We need 60,000 of these a year, three for each car charging socket. Each keeps the fingers of a bronze contact sleeve pressed on a 6 mm plug pin that carries up to 32 A all night.

Measured back from the sleeve's mouth:

- The sleeve is 8 mm across. Slits 0.8 mm wide part it into four equal fingers 20 mm long.
- A groove for this part runs from 1.0 to 5.2 mm, 7.7 mm across at its bottom.
- The fingers touch the pin only in the first 5 mm. They are bored 5.9 mm there, so a pin moves each one out by 0.05 mm.
- The sleeve stands in a plastic chamber at least 8.6 mm across.

Aim for about 9 N on the pin from each finger, most of it from this part. The whole plug, with three such pins and two thin ones that take about 7 N together, must go in with at most 100 N. The socket is outdoors and damp, and the contact may reach 90 °C.

Bronze is there to conduct and loses some of its spring when warm, so the grip comes from a separate band of 301 stainless spring steel. It also stands the damp. The band is a plain strip, sheared and curled, with no waste round a blank.

- **Width:** 4 mm fits the groove with 0.2 mm of play and lies over the length where the fingers touch the pin.
- **Thickness:** at 0.25 mm on a 7.7 mm seat, the band stands 0.1 mm proud of the sleeve. That leaves 0.2 mm to the chamber, and a pin uses only 0.05 mm of it.
- **Opening:** the curl covers 320° and ends in 0.3 mm straight legs, about 2.1 mm apart. The opening is narrower than a finger, so the band bears on all four however it turns.
- **Grip:** it is curled 20° tighter than it sits, so it presses before a pin arrives. Whether that reaches 9 N a finger is to be tested. At that grip, with friction of 0.3, three pins take 3 × 4 × 9 × 0.3 = 32 N, or about 40 N for the plug.

CAD program (OpenSCAD, mm):

```openscad
// Power clip, drawn as it sits in the sleeve's groove. Don't curl it to this shape:
// before it is fitted it is 20° tighter, 340° round and about 7.2 mm across inside.
// z = 0 is its rear edge, 5 mm behind the sleeve's mouth; z points to the mouth.

$fn = 144;

seat = 7.7;
clip_t = 0.25;
clip_arc = 320;
CLIP_W = 4;
CLIP_LEG = 0.3;

// One side of the band: an arc of radius r with a straight leg at each end.
function side(r) = concat(
    [[r, -CLIP_LEG]],
    [for (i = [0 : steps]) let (a = clip_arc * i / steps) r * [cos(a), sin(a)]],
    [r * [cos(clip_arc), sin(clip_arc)] + CLIP_LEG * [-sin(clip_arc), cos(clip_arc)]]
);

steps = ceil($fn * clip_arc / 360);

module band() {
    inner = side(seat / 2);
    outer = side(seat / 2 + clip_t);
    linear_extrude(CLIP_W)
        polygon(concat(outer, [for (i = [len(inner) - 1 : -1 : 0]) inner[i]]));
}

band();
```
